Three small round sensors look out through the plastic skin of an indoor robot: two ultrasonic, one infrared. Each needs a mount that holds it in its hole and keeps the skin's rattle out of the ultrasonic ones.

- Holes: one is 20 mm and parallel. Two are drafted, from 20.1 mm at the sensor's front to 20.3 at the inner end.
- From the sensor's front to the inner end of the hole: 12 mm. The face round the inner end is 24 mm across.
- Sensor: 16 mm across for its first 14 mm, then a shoulder of 22 mm.
- Everything goes in from inside the skin by hand, and must come out again for service.
- Load: the sensor's 9 g, its cable and a finger's push from outside.

3,000 a year, one design for all three places.

The mount has to damp, grip and forgive a drafted hole, so I make it a soft sleeve, moulded in TPE. No screws or glue are needed.

The outside grows from 20 mm at the tip, which starts easily, to 20.6 at the inner end. In the widest hole, 20.3 mm, that still leaves 0.3 mm of squeeze. A low barb of 20.9 mm, about halfway along, adds grip against a pull. The bore is 15.5 to 15.7 mm, so a 16 mm sensor stretches it and presses the sleeve harder against the hole.

A 2 mm flange, 24 mm across, lies between the skin's inner face and the sensor's shoulder. It sets the depth and keeps the two hard parts from touching. A finger's push from outside is held by friction and the barb alone. The barb is shallow enough to slip out of the tool, so no slide is needed.

The model, in CadQuery:

```python
"""Sonar sleeve."""

import cadquery as cq

SONAR_HOLE = 20
SONAR_D = 16


def turn(profile):
    """Revolves a profile of (diameter, z) points about z."""
    return cq.Workplane("XZ").polyline([(d / 2, z) for d, z in profile]).close().revolve(360, (0, 0), (0, 1))


barb = [(SONAR_HOLE + 0.5, 5), (SONAR_HOLE + 0.9, 7), (SONAR_HOLE + 0.5, 7.4)]
# z points into the body
sleeve = turn([(SONAR_D - 0.5, 0), (SONAR_HOLE, 0), (SONAR_HOLE + 0.4, 1), *barb, (SONAR_HOLE + 0.6, 12), (24, 12), (23.9, 14), (SONAR_D - 0.3, 14)])

result = sleeve
```
